One half of a rigid driven rear axle: it joins the gear case to the wheel bearing and houses the half shaft.

- Datum: the gear case's side face; distances run outward.
- Gear case: a centring bore of 58 mm, 5.5 mm deep.
- Wheel bearing: 25 x 52 x 15 mm, its outer face at 346, kept in by a circlip for a 52 mm bore (groove 55 x 2.15 mm).
- The wheel's hub turns from 351.5 on.
- Shaft inside: 30 mm diameter.
- Steel plates that it carries, bored to suit: a flange at 0 to 10, two suspension arms at 200 to 240, a caliper plate at 299 to 311.
- Loads: at the bearing up to 6.6 kN upward, with the shaft's leverage counted in, and 2 kN along the axis; 305 N·m of drive reaction.
- 600 a year, in road spray.

Everything on this piece shares one axis, so it is turned from thick tube, and S355 takes the welds. The bearing sets the outside: 60 mm leaves 4 mm of wall round the 52 mm seat and 2.5 mm behind the circlip's groove. The 44 mm bore gives the bearing a 4 mm shoulder and clears the shaft by 7 mm.

The two arms hold the axle down against the upward load at the bearing, but they twist too easily to take its bending, which runs on to the gear case at nearly its full size. The lever therefore reaches from the bearing's middle to the middle of the two arms, 118.5 mm: 6,600 x 118.5 N·mm is about 0.78 kN·m, and on 15,070 mm³ that is 52 MPa.

- The inner end is turned down to a 58 mm spigot, 6 mm long, of which 5 mm enter the gear case and centre the axle half there while the flange carries the load.
- The outer end runs 4.5 mm past the bearing, enough for the groove and a lip behind it, and stops 1 mm short of the hub.

CAD program (CadQuery, mm):

```python
"""Axle tube. z runs outward from the middle of the gear case, whose side face lies at z = 55."""

import cadquery as cq

BEARING = (25, 52, 15)
CASE_Y = 55
AXLE_D = 60
AXLE_BORE = 44
AXLE_END = 401
SPIGOT_D, SPIGOT_L = 58, 5  # centres each axle tube in the gear case
CLIP_GROOVE, CLIP_LIP = (55, 2.15), 4.5  # DIN 472 for a bore of 52; the tube reaches so far past its bearing


def bored_axle_tube():
    r, w, end = BEARING[1] / 2 - 0.01, BEARING[2], AXLE_END + CLIP_LIP
    nose, pilot = CASE_Y - SPIGOT_L, SPIGOT_D / 2 - 0.02
    return (
        cq.Workplane("XZ")
        .polyline([
            (AXLE_BORE / 2, nose), (pilot - 1, nose), (pilot, nose + 1), (pilot, CASE_Y + 1), (AXLE_D / 2, CASE_Y + 1),
            (AXLE_D / 2, end - 0.5), (AXLE_D / 2 - 0.5, end), (r + 0.5, end), (r, end - 0.5), (r, AXLE_END - w), (AXLE_BORE / 2, AXLE_END - w),
        ])
        .close()
        .revolve(360, (0, 0), (0, 1))
    )


bored = bored_axle_tube()
groove = cq.Workplane("XY", origin=(0, 0, AXLE_END)).circle(CLIP_GROOVE[0] / 2).extrude(CLIP_GROOVE[1])

result = bored.cut(groove)
```
